Two shoes guide a steel carrier between aluminium plates, one on each flank. Ten a year. It is a wet place, washed with hot water, and greasing is not possible.

Take the shoe's centre as datum. The carrier's flank is flat, with M3 threads 8 mm to either side of the centre, along the travel. It extends 17 mm forward and 20 mm back. It reaches 15 mm above the centre but only 6.7 mm below it, and 5.2 mm along the rearmost 14 mm; the space beneath is free. The plate's face lies 2.5 mm from the flank and has a round-ended groove 10 mm wide and 6.5 mm deep, in line with the threads. At the ends of the 80 mm travel the shoe's centre comes within 19 mm of the groove's end.

The ram pushes 13.2 mm above the blade with up to 643 N, so each shoe may see a tilting couple of 4.2 N m. Speed is 300 mm/s. The shoe should also keep the carrier from rubbing sideways on the plates.

Running dry against aluminium calls for acetal, and for ten pieces a year it is milled.

The runner is 30 mm long and 9.85 mm wide, so it has 0.15 mm of play in the groove. Its round ends match the groove's, and it stops 4 mm short of the end at full travel. It stands 8 mm from the flank, 1 mm off the groove's floor.

If the shoes alone take the couple, it bears on the 20 mm straight part over 5 mm of depth: 6 × 4,240 / (5 × 20.2²) = 12.5 MPa at the ends, which acetal bears at a stall.

A flange, 34 × 16 mm and 2.3 mm thick, fills the 2.5 mm gap to the plate. It leaves 0.2 mm, and so acetal touches the plate before steel can. The flange's lower edge hangs 1.3 mm below the flank, and 2.8 mm at the rear, where nothing is in its way. The M3 heads sit in 6 mm counterbores, half a millimetre below the running face.

CAD program (CadQuery, mm):

```python
"""Guide shoe."""

import cadquery as cq

CLEAR = {3: 3.4, 4: 4.5, 5: 5.5, 6: 6.6}
LEAD_IN = 0.5
SHOE_L = 30
SHOE_W = 9.85
SHOE_T = 8
SHOE_FLANGE, SHOE_FLANGE_T, SHOE_SEAT, SHOE_SCREWS = (34, 16), 2.3, 4.5, (-8, 8)

flange = cq.Workplane("XY").rect(*SHOE_FLANGE).extrude(SHOE_FLANGE_T).edges("|Z").fillet(3)
shoe = (
    cq.Workplane("XY")
    .slot2D(SHOE_L, SHOE_W)
    .extrude(SHOE_T)
    .faces(">Z")
    .edges()
    .chamfer(LEAD_IN)
)

result = (
    flange.union(shoe)
    .faces(">Z")
    .workplane(origin=(0, 0, SHOE_T))
    .pushPoints([(x, 0) for x in SHOE_SCREWS])
    .cboreHole(CLEAR[3], 6, SHOE_T - SHOE_SEAT)
)
```
